Under a pool cleaner's deck, water from the feed mast must be shared between two suction jets, 8 l/min each, and a thrust jet, 9 l/min. Pressure reaches 3.5 bar.

Datum: on the mast's axis, level with the jets; x rearward, y right, z up, mm.

- Deck: underside z 30.5, top z 33, hole 20.2. M4 bolts at (−17, 13) and (17, −13) clamp it between this part and the mast.
- Mast: socket 17.45 across, free up to z 48; 15 × 1.5 O-ring at z 42.
- Front jet's hose, 3/8 inch: leaves to the left.
- Rear jet's hose, 3/8 inch: straight forward; the jet's own barb reaches back to x −24.
- Thrust jet: an 11 mm ball centred at x 38, y 16, on a 7 × 2 O-ring. Its retainer has 3.5 mm screws 11.4 above and below, and seats at x 38.5.
- Frame opening at x 26 to 29: 21 wide about y 16, up to z 18.
- Flooded, chlorinated water; 30,000 yearly.

Each passage is a straight bore that a pin can form and leave, and a cross passage under the mast joins them. So one ASA injection moulding does the work of several fittings. It is drawn along the thrust jet's cup, and slides form the cross passage, the riser and the bolt holes.

The riser is 17.1 mm across and plugs up into the mast. A groove of 15.05 mm holds the O-ring and leaves about 2 mm of wall. At 3.5 bar the water pushes mast and manifold apart with 0.35 × 240 = 84 N, which the two M4 bolts take through a flange of 46 × 38 mm.

The cup for the ball is 16 mm across and fits through the frame's opening. A shoulder at x 33 backs the O-ring, so the retainer presses the ball against rubber: it seals, and stays where it is set. The retainer's two screw bosses run along the cup, above and below it, and are moulded in one with it.

The model, in build123d:

```python
"""Manifold. The origin is the crossing of its passages, under the mast. DECK_Z, UNDER_DECK, JET_Z, RISER_TOP and SEAL_Z are heights above the pool's floor."""

import math
from build123d import *

WALL = 2.5
DRAFT = 1
TAPER = math.tan(math.radians(0.55))
ROOT_R = WALL / 2  # in the inside corners of the mouldings
SUB = Mode.SUBTRACT
DECK_Z = 105
UNDER_DECK = DECK_Z - WALL
JET_Z = 72
CROSS_Y = -11
SPIGOT_L = 21
MAST_SCREWS = ((-17, 13), (17, -13))
FLANGE = (23, 19)
FLANGE_T = 3.2
RISER_D, RISER_TOP, SEAL_Z, SEAL_ROOT = 17.1, DECK_Z + 14, DECK_Z + 9, 15.05  # the manifold's riser plugs into the mast
THRUST_Y = 16
BALL_X = 38
BALL_D = 11
CUP_D = 16
RETAINER_EAR = 11.4
RETAINER_BOSS = 7.4
SEAT_X = BALL_X - 4.95  # the O-ring's shoulder in the thrust jet's cup
HOSE_BORE = 9.5
BARB_L = 15


def outline(*corners):
    """A face through corners (u, v), or (u, v, radius) where the corner is rounded."""
    if sum(a[0] * b[1] - a[1] * b[0] for a, b in zip(corners, corners[1:] + corners[:1])) < 0:
        corners = corners[::-1]
    face = Face(Wire.make_polygon([c[:2] for c in corners]))
    for u, v, radius in (c for c in corners if len(c) > 2):
        face = face.fillet_2d(radius, [min(face.vertices(), key=lambda p: math.hypot(p.X - u, p.Y - v))])
    return face


def turned(*corners, at=(0, 0, 0), along=(0, 0, 1)):
    """The solid of revolution of corners (radius, height)."""
    return Plane(at, z_dir=along) * Solid.revolve(Plane.XZ * outline(*corners), 360, Axis.Z)


def rod(start, end, d, d_end=None):
    """A cylinder or cone between two points."""
    way = Vector(end) - Vector(start)
    plane = Plane(start, z_dir=way)
    return Solid.make_cone(d / 2, d_end / 2, way.length, plane) if d_end else Solid.make_cylinder(d / 2, way.length, plane)


def post(x, y, z0, z1, d, draft=DRAFT):
    """An upright boss or hole of diameter d at z0 that narrows toward z1; a negative draft widens it."""
    return rod((x, y, z0), (x, y, z1), d, draft and d - 2 * abs(z1 - z0) * math.tan(math.radians(draft)))


def drafted(face, z0, z1, draft=DRAFT):
    """The outline at z0, drawn to z1 with draft."""
    height = abs(z1 - z0)
    if draft < 0:
        wide = face.outer_wire().offset_2d(height * math.tan(math.radians(-draft)), Kind.INTERSECTION)
        return drafted(Face(wide), z1, z0, -draft)
    solid = Solid.extrude_taper(face, (0, 0, height), draft) if draft else Solid.extrude(face, (0, 0, height))
    return Pos(0, 0, z0) * (solid if z1 > z0 else solid.mirror(Plane.XY))


def pad(x0, x1, y0, y1, z0, z1, radius=0, draft=DRAFT):
    """A block with its sizes at z0 that narrows toward z1."""
    corner = (radius,) if radius else ()
    return drafted(outline(*((x, y, *corner) for x, y in ((x0, y0), (x1, y0), (x1, y1), (x0, y1)))), z0, z1, draft)


def barb(at, along, ridge=0.4):
    """A spigot for the hose, with a ridge behind its tapered end."""
    r = HOSE_BORE / 2
    return turned((0, 0), (r, 0), (r, BARB_L - 4), (r + ridge, BARB_L - 4), (r - 0.4, BARB_L), (0, BARB_L), at=at, along=along)


def manifold_passages():
    """The riser, the cross passage, and the bores toward the rear vacuum jet and the thrust jet."""
    return (post(0, 0, RISER_TOP - JET_Z, -2, 11.2, 0.6),
            rod((0, CROSS_Y - BARB_L, 0), (0, THRUST_Y, 0), 7.2, 6.3),
            rod((-SPIGOT_L, 0, 0), (0, 0, 0), 6.2, 5.7),
            turned((0, -3.4), (3.7, -3.4), (4.1, SEAT_X), (BALL_D / 2 + 0.1, SEAT_X), (BALL_D / 2 + 0.3, BALL_X + 0.5), (0, BALL_X + 0.5), at=(0, THRUST_Y, 0), along=(1, 0, 0)))


def retainer_screw_places():
    """Their y and z on the manifold, above and below the thrust jet."""
    return [(THRUST_Y, s * RETAINER_EAR) for s in (-1, 1)]


deck, seal, top = UNDER_DECK - JET_Z, SEAL_Z - JET_Z, RISER_TOP - JET_Z
r, root, cup, face = RISER_D / 2, SEAL_ROOT / 2, CUP_D / 2, BALL_X + 0.5
low, high = deck - FLANGE_T + 0.15, deck - 0.15
flare = ((r, low, ROOT_R), (r + 2, low), (r + 2, high), (r, high, ROOT_R))  # into both faces of the flange
with BuildPart() as manifold:
    revolve(Plane.XZ * outline((0, -6), (r, -6, 3), *flare, (r, seal - 1.1), (root, seal - 1.05), (root, seal + 1.05), (r, seal + 1.1), (r, top - 1), (r - 0.6, top), (0, top)), Axis.Z)
    add([Plane.YZ * pad(-FLANGE[1], FLANGE[1], deck - FLANGE_T, deck, 0, s * FLANGE[0], 1, 0.55) for s in (-1, 1)])
    add([rod((0, CROSS_Y, 0), (0, THRUST_Y, 0), 11.4), barb((0, CROSS_Y, 0), (0, -1, 0))])
    add(turned((0, 0), (4.95, 0), (4.75, SPIGOT_L - 1), (4.3, SPIGOT_L), (0, SPIGOT_L), along=(-1, 0, 0)))
    add(turned((0, -6), (cup + 0.2, -6, 3), (cup + 0.28, 0), (0, 0), at=(0, THRUST_Y, 0), along=(1, 0, 0)))
    for x, cup_r in ((0, cup + 0.28), (face, cup - 0.1)):
        with BuildSketch(Plane.YZ.offset(x)) as section:
            with Locations((THRUST_Y, 0)):
                Circle(cup_r)
            with Locations(*retainer_screw_places()):
                Circle(RETAINER_BOSS / 2 + (face - x) * TAPER)
            fillet(section.vertices().filter_by(lambda corner: 1 < abs(corner.Y) < RETAINER_EAR - 1), 0.8)
    loft(ruled=True)
    for y, z in retainer_screw_places():
        add(turned((0, 0), (2, 0), (1.7, face - 11), (1.35, face - 10), (1.45, face), (0, face), at=(0, y, z), along=(1, 0, 0)), mode=SUB)
    for passage in manifold_passages():
        add(passage, mode=SUB)
    add([post(x, y, deck + 1, deck - 5, 4.5, 0) for x, y in MAST_SCREWS], mode=SUB)

result = manifold.part
```
